An air cylinder rocks between two supports on a clamp body. Design the support on one side.

Datum: the front screw axis, on the body's side face.

- Second screw: 24 mm behind the first. Both are M8, each inside a 10 mm locating ring that stands 2.8 mm out of the face.
- Cylinder pivot: 2.5 mm behind and 62.5 mm above the datum, square to the face. Its plain bronze journal is 13.8 mm in diameter and free between 14.7 and 21.3 mm out from the face.
- The cylinder is 60 mm in diameter and reaches 14 mm out from the face.
- Load at the pivot: 785 N backward or about 700 N forward, with 10 degrees of rocking.
- 400 a year, used near welding.

The screws lie on the body's face, but the pivot journal sits about 15 to 21 mm further out. One flat plate with a joggle joins the two. I laser-cut it from 5 mm S235, bend it, and then bore the holes, so that bending errors do not reach the pivot.

The step is 15.5 mm. It puts the plate inside the journal's free length and 1.5 mm clear of the cylinder. The bends are 60° with a 5 mm inside radius, equal to the thickness.

At the screws the plate is 43.5 mm wide. The thrust bends it there with 785 N × 62.5 mm = 49 N m, or about 55 MPa with the holes taken out. The step adds 785 N × 15.5 mm = 12 N m of twist, about 36 MPa in shear. Above the joggle it tapers to 21 mm at the top.

The locating rings enter 10 mm recesses 3 mm deep, leaving 2 mm of plate under the screw heads. The bronze journal turns directly in a 14 mm hole.

The model, in FreeCAD:

```python
"""Near bracket. Origin on the body's face, 99.5 mm in front of the brief's datum and 1.5 mm below it, with x forward and y up; it steps outward along +z, and its taper starts with the upper bend."""

import math
import FreeCAD as App
import Part
from FreeCAD import Vector

B = Vector(49, 64, 0)  # pin at the end of the cylinder's rod, level with the cylinder pivot
T = Vector(-102, B.y, 0)  # cylinder pivot
BREAK = 0.3
TAIL_UNDER = -8.5
BRACKET_T, BRACKET_OFFSET = 5, 15.5
BRACKET_BACK, BRACKET_FRONT, BRACKET_TOP, BRACKET_TIP = -134, -90.5, 74, -111.5
BRACKET_CORNER, BRACKET_TIP_R = 5, 2
JOGGLE_Z, JOGGLE_ANGLE, JOGGLE_R, JOGGLE_K = 12, 60, 5, 0.38
BRACKET_HOLES = [(-123.5, 1.5), (-99.5, 1.5)]
BRACKET_CLEAR = 8.4
LOCATOR_D = 10
LOCATOR_POCKET = 3
PIVOT_D = 14


def rounded(*corners):
    """A flat outline through corners (x, y) or (x, y, radius)."""
    points = [Vector(c[0], c[1], 0) for c in corners]
    bends = []
    for i, p in enumerate(points):
        if len(corners[i]) < 3:
            bends.append((p,))
            continue
        radius = corners[i][2]
        back = (points[i - 1] - p).normalize()
        ahead = (points[(i + 1) % len(points)] - p).normalize()
        half = back.getAngle(ahead) / 2
        reach = radius / math.tan(half)
        middle = p + (back + ahead).normalize() * (radius / math.sin(half) - radius)
        bends.append((p + back * reach, middle, p + ahead * reach))
    edges = []
    for i, bend in enumerate(bends):
        edges.append(Part.LineSegment(bends[i - 1][-1], bend[0]).toShape())
        if len(bend) == 3:
            edges.append(Part.Arc(*bend).toShape())
    return Part.Face(Part.Wire(edges))


def recess(d, depth):
    """The room of a flat-bottomed seat over z = 0, with its lead-in."""
    lead_in = Part.makeCone(d / 2 + BREAK, d / 2, BREAK)
    return lead_in.fuse(Part.makeCylinder(d / 2, depth - BREAK, Vector(0, 0, BREAK))).removeSplitter()


JOGGLE_RUN = BRACKET_OFFSET / math.tan(math.radians(JOGGLE_ANGLE))
JOGGLE_INNER, JOGGLE_OUTER = (JOGGLE_Z + r * math.tan(math.radians(JOGGLE_ANGLE / 2)) for r in (JOGGLE_R + BRACKET_T, JOGGLE_R))
JOGGLE_END = JOGGLE_INNER + JOGGLE_OUTER - JOGGLE_Z + JOGGLE_RUN
JOGGLE_ARC = math.radians(JOGGLE_ANGLE) * (JOGGLE_R + JOGGLE_K * BRACKET_T)
TAPER_IN_BEND = (BRACKET_TIP - BRACKET_BACK) * JOGGLE_ARC / (JOGGLE_ARC + BRACKET_TOP - JOGGLE_END)

bracket_outline = rounded((BRACKET_BACK, TAIL_UNDER, BRACKET_CORNER), (BRACKET_FRONT, TAIL_UNDER, BRACKET_CORNER),
                          (BRACKET_FRONT, BRACKET_TOP, BRACKET_TIP_R), (BRACKET_TIP, BRACKET_TOP, BRACKET_TIP_R),
                          (BRACKET_BACK + TAPER_IN_BEND, JOGGLE_END), (BRACKET_BACK, JOGGLE_END))

joggle = rounded((TAIL_UNDER, 0), (JOGGLE_INNER, 0, JOGGLE_R + BRACKET_T), (JOGGLE_INNER + JOGGLE_RUN, BRACKET_OFFSET, JOGGLE_R), (BRACKET_TOP, BRACKET_OFFSET),
                 (BRACKET_TOP, BRACKET_OFFSET + BRACKET_T), (JOGGLE_OUTER + JOGGLE_RUN, BRACKET_OFFSET + BRACKET_T, JOGGLE_R + BRACKET_T),
                 (JOGGLE_OUTER, BRACKET_T, JOGGLE_R), (TAIL_UNDER, BRACKET_T))
# x of the profile along y, y of the profile along z
joggle.Placement = App.Placement(Vector(BRACKET_BACK, 0, 0), App.Rotation(Vector(1, 1, 1), 120))

bend_axis = Vector(BRACKET_BACK + TAPER_IN_BEND, JOGGLE_END, BRACKET_OFFSET - JOGGLE_R)
scrap = Part.makePolygon([Vector(-5, JOGGLE_R - 1, 0), Vector(0, JOGGLE_R - 1, 0), Vector(0, JOGGLE_R + BRACKET_T + 1, 0),
                          Vector(-5, JOGGLE_R + BRACKET_T + 1, 0), Vector(-5, JOGGLE_R - 1, 0)])
sections = []
for k in (0, 0.25, 0.5, 0.75, 1.05):
    place = App.Placement(bend_axis + Vector(-k * TAPER_IN_BEND, 0, 0), App.Rotation(Vector(1, 0, 0), 90 + k * JOGGLE_ANGLE))
    sections.append(scrap.transformed(place.toMatrix()))

bracket = joggle.extrude(Vector(BRACKET_FRONT - BRACKET_BACK, 0, 0))
bracket = bracket.common(bracket_outline.extrude(Vector(0, 0, BRACKET_OFFSET + BRACKET_T)))
bracket = bracket.cut(Part.makeLoft(sections, True, False))
for x, y in BRACKET_HOLES:
    bracket = bracket.cut(recess(LOCATOR_D, LOCATOR_POCKET).translated(Vector(x, y, 0)))
    bracket = bracket.cut(Part.makeCylinder(BRACKET_CLEAR / 2, BRACKET_T, Vector(x, y, 0)))
bracket = bracket.cut(recess(PIVOT_D, BRACKET_T).translated(Vector(T.x, T.y, BRACKET_OFFSET)))

result = bracket.removeSplitter()
Part.show(result)
```
